A breaker's front beam, a folded steel channel, latches to the panel at both ends. Each end needs a closing part that carries an aluminium end block and lets a lock bar through; one design must serve left and right. Millimetres: y back from the truck's face, z from the floor.
- Channel: y 1.9 to 70, z 8 to 156. The truck's skin lies in front of y 1.9, the chassis begins at y 78 and the case at z 158.
- End block: two M6 screws from inside the beam at (y, z) 20, 112 and 44, 81. It pushes along y with up to 5.8 kN: 8.4 kN from a forced crank x 334/486.
- Lock bar: 7.94 thick, centred on y 63.65, guided elsewhere. It lies at z 85 to 111, has a riser up to z 150, and is put in endways from outside.
- A guide rod's bracket butts on the inner face.
- Indoors; 3,000 a year.

The main load lies in the plane of the beam's end, so a flat plate is enough: S355, 4.76 mm thick, laser-cut, welded on and zinc-plated with the beam. Being flat, with the same holes on either face, it fits both ends.

It covers the channel's full section and stands 4 mm behind its back, which leaves a ledge for the weld and still 4 mm to the chassis.

The lock bar's riser has to pass through on assembly. One slot, 66 mm high, therefore replaces separate openings for bar and grip. It is 9.9 mm wide, 1 mm more than the bar on each side, because the bar is guided elsewhere and mustn't rub here.

Two 6.6 mm holes take the end block's screws. If these carry the 5.8 kN by their shanks alone, each bears with 2.9 kN / (6 x 4.76 mm) = 100 MPa, well within S355.

CAD program (CadQuery, mm):

```python
"""Beam plate, drawn flat: x is the brief's y, y is its z, and z runs through the thickness."""

import cadquery as cq

T_SHIELD = 1.9
T_BEAM = 2.28
T_PLATE = 4.76
T_PAWL = 7.94
END_PLAY = 0.1
CLEAR = {3: 3.4, 4: 4.5, 5: 5.5, 6: 6.6, 8: 9, 10: 11, 12: 13}
BEAM_Z = (8, 156)
BEAM_BACK = 70
BEAM_WEB = BEAM_BACK - T_BEAM
BEAM_END_SCREWS = [(20, 112), (44, 81)]
LOCK_Z = 98
LOCK_H = 26
LOCK_GRIP_Z = (131, 150)
LOCK_Y = BEAM_WEB - END_PLAY - T_PAWL / 2

slot_bottom = LOCK_Z - LOCK_H / 2 - 0.6
slot_top = LOCK_GRIP_Z[1] + 0.6

result = (
    cq.Workplane("XY")
    .box(BEAM_BACK + 4 - T_SHIELD, BEAM_Z[1] - BEAM_Z[0], T_PLATE, centered=False)
    .translate((T_SHIELD, BEAM_Z[0], 0))
    .edges("|Z")
    .fillet(3)
    .moveTo(LOCK_Y, (slot_bottom + slot_top) / 2)
    .rect(T_PAWL + 2, slot_top - slot_bottom)
    .cutBlind(T_PLATE)
    .pushPoints(BEAM_END_SCREWS)
    .circle(CLEAR[6] / 2)
    .cutBlind(T_PLATE)
)
```
